Equipment floor inside a robot's round base. Datum: its underside, at the robot's middle; x right, y forward, mm.
- M6 pillars below and above: (±95, -92), (±170, 115). Above only: (±210, 0).
- Battery, 12.5 kg: tray on M5 studs at (±55, 45) and (±55, 155); strap screws M5 at (±128, 120).
- Circuit board: M3 at x -75, 5, 75 and y -195, -140, -85.
- Four sensor brackets underneath: M4 pairs, 24 apart, at radius 177, 30 degrees either side of front and rear.
- Outer shells, inside radius 232: M4 screws 3 degrees either side of left and right, 21 up.
- Suspension screws, heads 16, drawn up through it at (±142, -62).
- Cable grommets: 30 holes at (-20, -58), (±128, -108), (±140, 72); 15 at (152, 36).
- Earth stud M4: (-108, -155).
- 50 a year.

Almost everything here is a hole in one plane, so I make the deck a laser-cut disc. Its radius of 229 mm leaves 3 mm to the shells. I choose 3 mm steel: at equal thickness it is three times as stiff as aluminium under the battery, and it holds clinched nuts and studs well.

The shells need something upright to screw to. Four tabs, 16 mm wide and 29 mm high, fold up from the same sheet, with their outer faces at 231.9 mm, just inside the shells. Each takes an M4 clinch nut. Reliefs 50 mm wide and 10 mm deep free the two tabs on each side for bending.

The holes over the suspension screws are 20 mm across, so the 16 mm heads come out upward and the deck stays put during service. Zinc plating comes before the nuts and studs are clinched, so that their threads stay clean.

The part in CadQuery (millimetres):

```python
"""Deck."""

import math
import cadquery as cq

DRUM_R = 234
SHELL_T = 2
CHASSIS_R = DRUM_R - SHELL_T
SHELL_SCREW_ANGLE = 3
SHELL_SCREW_BEARINGS = [side + way * SHELL_SCREW_ANGLE for side in (90, 270) for way in (-1, 1)]
TAB_SCREW_Z = 191
REAR_PILLARS = [(side * 95, -92) for side in (-1, 1)]
FRONT_PILLARS = [(side * 170, 115) for side in (-1, 1)]  # 50 clear of the battery's hand holds
MAIN_PILLARS = REAR_PILLARS + FRONT_PILLARS
SIDE_PILLARS = [(side * 210, 0) for side in (-1, 1)]
CLIFF_BEARINGS = (210, 150, -30, 30)
CLIFF_KNEE_R = 190
CLIFF_STUDS = [(-13, -12), (-13, 12)]
FLANGE_X = 120
ARM_W = 44
POST_X = FLANGE_X + ARM_W / 2
POST_Y = -62
DECK_Z, DECK_T, DECK_R, DECK_BEND_R = 170, 3, 229, 4
TAB_W, TAB_H, TAB_ROOT = 16, 29, 219
TAB_FACE = math.sqrt(CHASSIS_R**2 - (TAB_W / 2) ** 2)
BATTERY_Y = 100
TRAY_STUDS = (110, 110)
HOLD_DOWN_Y = 120
HOLD_DOWN_SCREW_X = 128
BOARD_Y = -140
BOARD_HOLES = [(x, y) for x in (-75, 5, 75) for y in (-55, 0, 55)]
EARTH_AT = [(-108, -155), (0, -160)]
EARTH_HOLE = 4
GROMMETS, GROMMET_HOLE = [(-20, -58), (-128, -108), (128, -108), (-140, 72), (140, 72)], 30
POST_ACCESS = 20  # a key reaches each spring post, and the post comes out, through the deck
BOWDEN_HOLE = 15
BOWDEN_DECK_AT = (152, 36)
CLEAR = {3: 3.4, 4: 4.5, 5: 5.5, 6: 6.6, 8: 9, 10: 10.5}
CLINCH = {3: (4.2, 6.3, 1.5), 4: (5.4, 7.9, 2), 5: (6.4, 8.7, 2)}  # hole, body, height
SIDES = (-1, 1)


def grid(pitches, x=0, y=0):
    return [(x + u * pitches[0] / 2, y + v * pitches[1] / 2) for u in SIDES for v in SIDES]


def on_drum(bearing, x, y):
    """A point x outward along the bearing and y across it."""
    turn = math.radians(bearing - 90)
    return x * math.cos(turn) - y * math.sin(turn), x * math.sin(turn) + y * math.cos(turn)


SPRING_POSTS = [(side * POST_X, POST_Y) for side in SIDES]
CLIFF_HOLES = [on_drum(bearing, CLIFF_KNEE_R + x, y) for bearing in CLIFF_BEARINGS for x, y in CLIFF_STUDS]

# reliefs round the tabs
reliefs = (
    cq.Workplane("XY")
    .pushPoints([(side * DECK_R, 0) for side in SIDES])
    .box(2 * (DECK_R - TAB_ROOT), 50, DECK_T, centered=(True, True, False))
    .edges("|Z")
    .fillet(2)
)

deck = cq.Workplane("XY").circle(DECK_R).extrude(DECK_T).cut(reliefs)
for points, diameter in (
    (MAIN_PILLARS + SIDE_PILLARS, CLEAR[6]),
    (grid(TRAY_STUDS, y=BATTERY_Y), CLEAR[5]),
    ([(side * HOLD_DOWN_SCREW_X, HOLD_DOWN_Y) for side in SIDES], CLINCH[5][0]),
    ([(x, BOARD_Y + y) for x, y in BOARD_HOLES], CLINCH[3][0]),
    ([EARTH_AT[0]], EARTH_HOLE),
    (GROMMETS, GROMMET_HOLE),
    ([BOWDEN_DECK_AT], BOWDEN_HOLE),
    (SPRING_POSTS, POST_ACCESS),
    (CLIFF_HOLES, 4),
):
    deck = deck.pushPoints(points).circle(diameter / 2).cutThruAll()

bend = DECK_BEND_R + DECK_T
tab = (
    cq.Workplane("XZ")
    .moveTo(TAB_ROOT - 1, 0)
    .lineTo(TAB_FACE - bend, 0)
    .tangentArcPoint((TAB_FACE, bend), relative=False)
    .lineTo(TAB_FACE, TAB_H)
    .lineTo(TAB_FACE - DECK_T, TAB_H)
    .lineTo(TAB_FACE - DECK_T, bend)
    .tangentArcPoint((TAB_FACE - bend, DECK_T), relative=False)
    .lineTo(TAB_ROOT - 1, DECK_T)
    .close()
    .extrude(TAB_W / 2, both=True)
)
tab_hole = (
    cq.Workplane("YZ", origin=(TAB_FACE, 0, TAB_SCREW_Z - DECK_Z))
    .circle(CLINCH[4][0] / 2)
    .extrude(-(DECK_T + 1))
)
tab = tab.cut(tab_hole)

for bearing in SHELL_SCREW_BEARINGS:
    deck = deck.union(tab.rotate((0, 0, 0), (0, 0, 1), bearing - 90))

result = deck
```
